The gear case of a subsea camera tilt is open on one side, so that its wheel can be fitted. The cover closes it and carries the outer end of the wheel's shaft. Zero is the case's outer face; minus is inside.
- Case: bore 62, six M4 threads on a 75 circle, and at least 43 of flat face from the axis.
- Shaft: its 12 mm end journal runs from −10 to −2, in a ball bearing 12 × 28 × 8.
- The bearing is in the cover first; cover and bearing then slide on by hand.
- Load on that bearing: up to 600 N across the shaft, from the gears at the drive's peak and the platform's weight together.
- An angle sensor, 36 across, sits round the shaft, with two M3 screws 22.5 to each side of the axis, against a face at −10.
- The case is full of oil, up to 0.5 bar above the sea, down to 1500 m.
- 20 a year.

The shaft's end must line up with the case's bore, so spigot and bearing seat are turned in one chucking, from 6061-T6 bar, and the part is then anodised.

The spigot is 61.94 across and reaches in to −10, where its end face carries the sensor on two blind M3 threads. The bearing seat is 27.98, a 0.02 grip: the cover is warmed, the bearing drops in, and it stays fast while the journal slides. At 600 N the seat sees 600 / (28 × 8) = 2.7 MPa. Behind it a 23 mm recess gives the shaft's end 1.5 mm of room.

The seat is blind, so no second shaft seal is needed. A 58 × 2.5 O-ring in a 58 groove has 2 mm of room in the bore, a squeeze of a fifth.

Oil balances the depth. The remaining 0.5 bar pushes with about 150 N, which a 5 mm flange and six M4 screws hold easily. The flange is 86 across, just within the case's face.

The part in build123d (millimetres):

```python
"""Tilt cover. z runs outward from the case's inner face, so that the brief's zero, the outer face, lies at z = 54."""

import math
from build123d import *

PITCH = {3: 0.5, 4: 0.7, 5: 0.8, 6: 1.0, 8: 1.25, 12: 1.75}
CLEAR = {3: 3.4, 4: 4.5, 5: 5.5, 6: 6.6, 8: 9.0, 12: 13.5}
SPIGOT_PLAY = 0.06
SEAT_GRIP = 0.02
CASE_THICK = 54
CASE_ROOM = 62
COVER_SEAT = 44
TILT_SHAFT_END = 52
CASE_COVER = [(28 - SEAT_GRIP, COVER_SEAT, -0.5), (CASE_ROOM - SPIGOT_PLAY, COVER_SEAT, -0.5), (CASE_ROOM - SPIGOT_PLAY, CASE_THICK), (86, CASE_THICK), (86, CASE_THICK + 5, -0.5), (0, CASE_THICK + 5), (0, TILT_SHAFT_END + 1.5), (23, TILT_SHAFT_END + 1.5), (23, TILT_SHAFT_END), (28 - SEAT_GRIP, TILT_SHAFT_END)]
CASE_COVER_GROOVE, CASE_COVER_PCD, CASE_COVER_ANGLES = (58, 48, 3.3), 75, (30, 90, 150, 210, 270, 330)  # O-ring 58 x 2.5
SENSOR_SCREW = 22.5
HIGH = (Align.CENTER, Align.CENTER, Align.MAX)
DOWN = (0, 0, -1)


def facing(point, way):
    """A place whose z axis points along way."""
    return Plane(point, z_dir=way).location


def ring(diameter, angles, z=0):
    return [(diameter / 2 * math.cos(math.radians(a)), diameter / 2 * math.sin(math.radians(a)), z) for a in angles]


def outline(corners, inset=0):
    """A flat face from its corners."""
    with BuildSketch(mode=Mode.PRIVATE) as sketch:
        Polygon(*[c[:2] for c in corners], align=None)
        for x, y, size in (c for c in corners if len(c) > 2):
            (fillet if size > 0 else chamfer)(sketch.vertices().sort_by_distance((x, y, 0))[0], abs(size))
    face = Face(sketch.face().outer_wire().offset_2d(-inset)) if inset else sketch.face()
    return face if face.normal_at().Z > 0 else -face


def half_section(profile):
    return Plane.XZ * outline([(c[0] / 2, *c[1:]) for c in profile])


def groove(root, start, width):
    """The half section of an O-ring's groove in a spigot."""
    return half_section([(root, start), (root + 8, start), (root + 8, start + width), (root, start + width)])


def drill(diameter, depth):
    Cylinder(diameter / 2, depth, align=HIGH, mode=Mode.SUBTRACT)


def tap(size, depth):
    """A blind thread, and the core hole that runs three pitches further."""
    drill(size, depth)
    drill(size - PITCH[size], depth + 3 * PITCH[size])


SIDES = (1, -1)


def turned(profile, *grooves):
    with BuildPart() as piece:
        revolve(half_section(profile))
        for sizes in grooves:
            revolve(groove(*sizes), mode=Mode.SUBTRACT)
    return piece.part


with BuildPart() as cover:
    add(turned(CASE_COVER, CASE_COVER_GROOVE))
    with Locations(*ring(CASE_COVER_PCD, CASE_COVER_ANGLES, CASE_THICK + 5)):
        drill(CLEAR[4], 5)
    with Locations(*[facing((0, s * SENSOR_SCREW, COVER_SEAT), DOWN) for s in SIDES]):
        tap(3, 7)

result = cover.part
```
